- Frame of a small electric gripper; holds drive and electronics and bolts to a robot. 800 a year, indoors.
- Datum: drive axis x = y = 0; open underside z = 0.
- Head on top (z 53) and cap below, both 55 x 38, corners R3. Head: 2 mm dowels at x ±20; M2.5 at ±(11, 9.25) and ±(18, 9.25). Cap: spigot 41.9 x 31.9, corners R3.95, 1.5 high; M2.5 on 47 x 30.
- Reducer, 22 across: front at z 50, boss 9.98 x 2, four M2.5 on 17 at 45°. A 9.5 pinion passes upward. Motor below, 28 across.
- Circuit board, 28 wide, at x −15, up to z 46.5. Its holder reaches x −20.5; a tab, 12 wide, seats at z 8 and ends at x −25.85, with M2 at x −23.6, y ±3.2.
- Cable gland M12 x 1.5, +x side, z 27.3.
- Robot plates centred at z 26.5: M3 on 44 x 17.6 (wide sides) and 26.2 x 28.6 (narrow); 3 mm dowels midway up each column.
- Load: 76 N sideways at z 93.5.

The body needs a closed top for the reducer and an open bottom for everything else. At 800 a year without dies I mill it from 6061 bar and anodise it.

The room is 42 x 32 mm and 47.5 deep. That leaves 3 mm walls on the wide sides and 6.5 mm on the narrow ones, enough for the gland's thread. Its 8 mm corners suit a stout cutter and leave metal behind the wide sides' M3 holes, which would break into a room with sharp corners. Only the lowest 8 mm have 4 mm corners, to make room for the board's connectors and the cap's spigot round them.

The top wall is 5.5 mm, so the head's screws get full threads. Over the reducer it is cut to 3 mm, which brings the reducer close under the pinion, and a 10 mm bore centres the boss.

On a wide side, 76 N acts 67 mm above the pattern's middle: 76 x 67 / 17.6 / 2 = 145 N per upper or lower screw, plus 19 N of direct pull, light work for 4.5 mm of M3 thread. Shallow grooves mark the wide faces.

The part in CadQuery (millimetres):

```python
"""Body."""

import math
import cadquery as cq

WIDTH, DEPTH, CORNER_R = 55, 38, 3
CAP_H = 7.5
BODY_H = 53
SEAM = 0.2  # chamfer on each side of a seam
LEAD = 0.3  # lead-in of the room's mouth, and of the reducer's seat and bore
PITCH = {2: 0.4, 2.5: 0.45, 3: 0.5, 12: 1.5}
CLEARANCE = {2: 2.4, 2.5: 2.9}
DRILL_ANGLE = 118
PIN_D = 2
PIN_LEAD, REAM_STOCK, REAM_SHORT = 0.2, 0.1, 0.5  # a reamer leaves a step, on which the dowel stops
MOUNT_M, MOUNT_THREAD, MOUNT_DRILL = 3, 4.5, 5.5  # depths
LOCATOR_D, LOCATOR_SLOT, LOCATOR_DEPTH, LOCATOR_DRILL = 3, 4, 3.2, 3.7  # depths
MOUNT_CHAMFER = 0.15
WIDE_PATTERN = (44, 17.6)
NARROW_PATTERN = (26.2, 28.6)
GROOVE_W, GROOVE_DEPTH = 1, 0.3
PANEL_W = 20  # between the upright grooves
BRACKET_X, BRACKET_END = 14.5, 24
BRACKETS = ((-1, 28.5, 4), (1, 42, 1.5))  # side, height, corner radius
POCKET_W, POCKET_D, POCKET_R = 42, 32, 8
MOUTH_R, MOUTH_DEPTH = 4, 8  # the room's corners are opened round the sockets
TOP_WALL, REDUCER_WALL, REDUCER_PLAY = 5.5, 3, 0.4  # the reducer is let into the top wall, close under the pinion
CASE_M = 2.5
CASE_THREAD = 6.5
CASE_DRILL = 8
CAP_SCREWS = (47, 30)
HEAD_SCREW_X = (11, 18)
HEAD_DOWELS = 40
DOWEL_L = 6
DOWEL_OUT = 2.5
SLOT_Y = 9.25
REDUCER_D = 22
REDUCER_PCD = 17
BOSS_D = 10
REDUCER_M = 2.5
SUNK_HEAD_D, SUNK_BELOW = 5.6, 0.15  # ISO 10642
SMALL_M = 2
BOARD_THREAD = 3.7
BOARD_DRILL = 4.4
TAB_W = 12
TAB_R = 2.5
TAB_PLAY = 0.15
TAB_SCREWS = 6.4
TAB_SCREW_X = 23.6
RECESS_X = 26  # takes the tab, as deep as the body's mouth
GLAND_M = 12
GLAND_Z = 34.8


def corners(pattern):
    return [(sx * pattern[0] / 2, sy * pattern[1] / 2) for sx, sy in ((-1, -1), (1, -1), (1, 1), (-1, 1))]


def on_circle(diameter, angles=(45, 135, 225, 315)):
    return [(diameter / 2 * math.cos(math.radians(a)), diameter / 2 * math.sin(math.radians(a))) for a in angles]


def both_jaws(*along):
    """Places at +Y, and their twins half a turn about the drive axis."""
    return [(side * x, side * SLOT_Y) for side in (1, -1) for x in along]


def underside(z=0, x=0, y=0):
    """A place whose holes run upward."""
    return cq.Location((x, y, z), (1, 0, 0), 180)


def placed(tool, points, base=cq.Location()):
    """Copies of a tool at points of a base place."""
    return cq.Compound.makeCompound([tool.moved(base * cq.Location((x, y, 0))) for x, y in points])


def rounded_block(width, depth, height, radius):
    """A block on the XY plane with rounded upright edges."""
    return cq.Workplane("XY").box(width, depth, height, centered=(True, True, False)).edges("|Z").fillet(radius)


def drill_point(d):
    return d / 2 / math.tan(math.radians(DRILL_ANGLE / 2))


def turned(*profile):
    """A solid of revolution about Z through (radius, z) points."""
    return cq.Workplane("XZ").polyline(profile).close().revolve(360, (0, 0, 0), (0, 1, 0)).val()


def tapped_hole(m, thread, drill):
    """A blind thread at its major diameter, over its tap drill."""
    core = m - PITCH[m]
    return turned((0, 0), (m / 2, 0), (m / 2, -thread), (core / 2, -thread), (core / 2, -drill), (0, -drill - drill_point(core)))


def reamed_hole(d, depth):
    """A blind dowel hole with a lead-in, over its flat pilot hole."""
    pilot = PIN_D / 2 - REAM_STOCK
    return turned((0, 0), (d / 2 + PIN_LEAD, 0), (d / 2, -PIN_LEAD), (d / 2, -depth), (pilot, -depth), (pilot, -depth - REAM_SHORT), (0, -depth - REAM_SHORT))


def mounting_face(pattern):
    """What a mounting face takes away: four threads, a dowel hole on the left and a dowel slot on the right."""
    thread = tapped_hole(MOUNT_M, MOUNT_THREAD, MOUNT_DRILL)
    left, right = [(-pattern[0] / 2, 0)], [(pattern[0] / 2, 0)]
    slot = cq.Workplane("XY").pushPoints(right).slot2D(LOCATOR_SLOT, LOCATOR_D).extrude(-LOCATOR_DEPTH)
    mouths = (  # chamfers of the six mouths
        cq.Workplane("XY")
        .workplane(offset=-MOUNT_CHAMFER)
        .pushPoints(corners(pattern))
        .circle(MOUNT_M / 2)
        .pushPoints(left)
        .circle(LOCATOR_D / 2)
        .pushPoints(right)
        .slot2D(LOCATOR_SLOT, LOCATOR_D)
        .extrude(MOUNT_CHAMFER, taper=-45)
    )
    return (
        cq.Workplane("XY")
        .pushPoints(left)
        .circle(LOCATOR_D / 2)
        .extrude(-LOCATOR_DRILL)
        .union(slot)
        .union(placed(thread, corners(pattern)))
        .union(mouths)
        .val()
    )


def face_grooves():
    """The two upright grooves of a wide face, and the brackets round its hole columns."""
    grooves = cq.Workplane("XY").pushPoints([(-PANEL_W / 2, 0), (PANEL_W / 2, 0)]).rect(GROOVE_W, BODY_H)
    w = GROOVE_W / 2
    for side, height, radius in BRACKETS:
        top = height / 2
        end, bend = side * BRACKET_END, side * (BRACKET_X + radius)
        outer, inner = side * (BRACKET_X - w), side * (BRACKET_X + w)
        grooves = (
            grooves.moveTo(end, top + w)
            .lineTo(bend, top + w)
            .tangentArcPoint((outer, top - radius), relative=False)
            .lineTo(outer, radius - top)
            .tangentArcPoint((bend, -top - w), relative=False)
            .lineTo(end, -top - w)
            .tangentArcPoint((end, w - top), relative=False)
            .lineTo(bend, w - top)
            .tangentArcPoint((inner, radius - top), relative=False)
            .lineTo(inner, top - radius)
            .tangentArcPoint((bend, top - w), relative=False)
            .lineTo(end, top - w)
            .tangentArcPoint((end, top + w), relative=False)
            .close()
        )
    return grooves.extrude(-GROOVE_DEPTH).val()


def side_places(half, turn):
    """Two opposite upright faces of the body, at its mid-height."""
    return [
        cq.Location((0, 0, 0), (0, 0, 1), a) * cq.Location((0, -half, BODY_H / 2), (1, 0, 0), 90)
        for a in (turn, turn + 180)
    ]


wide, narrow, grooves = mounting_face(WIDE_PATTERN), mounting_face(NARROW_PATTERN), face_grooves()
cap_thread, tab_thread = tapped_hole(CASE_M, CASE_THREAD, CASE_DRILL), tapped_hole(SMALL_M, BOARD_THREAD, BOARD_DRILL)
dowel = reamed_hole(PIN_D, DOWEL_L - DOWEL_OUT)
ceiling, seat, room = BODY_H - TOP_WALL, BODY_H - REDUCER_WALL, (REDUCER_D + REDUCER_PLAY) / 2
pilot = turned((0, ceiling), (room + LEAD, ceiling), (room, ceiling + LEAD), (room, seat), (BOSS_D / 2 + LEAD, seat), (BOSS_D / 2, seat + LEAD), (BOSS_D / 2, BODY_H), (0, BODY_H))

body = rounded_block(WIDTH, DEPTH, BODY_H, CORNER_R).faces("<Z or >Z").edges().chamfer(SEAM)

# room of the drive and the boards
body = body.cut(rounded_block(POCKET_W, POCKET_D, ceiling, POCKET_R))
# its mouth
body = body.cut(rounded_block(POCKET_W, POCKET_D, MOUTH_DEPTH, MOUTH_R))
body = body.edges(
    cq.selectors.BoxSelector((-POCKET_W / 2 - 1, -POCKET_D / 2 - 1, -1), (POCKET_W / 2 + 1, POCKET_D / 2 + 1, 1))
).chamfer(LEAD)

# seat of the board holder
recess = rounded_block(TAB_W, TAB_W + 2 * TAB_PLAY, MOUTH_DEPTH, TAB_R + TAB_PLAY)
body = body.cut(recess.translate((TAB_W / 2 - RECESS_X, 0, 0)))
body = body.cut(placed(tab_thread, [(0, -TAB_SCREWS / 2), (0, TAB_SCREWS / 2)], underside(MOUTH_DEPTH, -TAB_SCREW_X)))

body = body.cut(pilot)  # seats and centres the reducer, and lets the pinion through
body = (
    body.faces(">Z")
    .workplane(origin=(0, 0, 0))
    .pushPoints(on_circle(REDUCER_PCD))
    .cskHole(CLEARANCE[REDUCER_M], SUNK_HEAD_D + 2 * SUNK_BELOW, 90, depth=REDUCER_WALL)
    .pushPoints(both_jaws(*HEAD_SCREW_X))
    .hole(CASE_M, TOP_WALL)  # tapped through
)
body = body.cut(placed(dowel, [(-HEAD_DOWELS / 2, 0), (HEAD_DOWELS / 2, 0)], cq.Location((0, 0, BODY_H))))
body = body.cut(placed(cap_thread, corners(CAP_SCREWS), underside()))

for place in side_places(DEPTH / 2, 0):
    body = body.cut(wide.moved(place)).cut(grooves.moved(place))
for place in side_places(WIDTH / 2, 90):
    body = body.cut(narrow.moved(place))

# M12 x 1.5 for the gland
gland = cq.Workplane("YZ", origin=(WIDTH / 2, 0, GLAND_Z - CAP_H)).circle(GLAND_M / 2).extrude(-WIDTH / 2)
body = body.cut(gland)

result = body
```
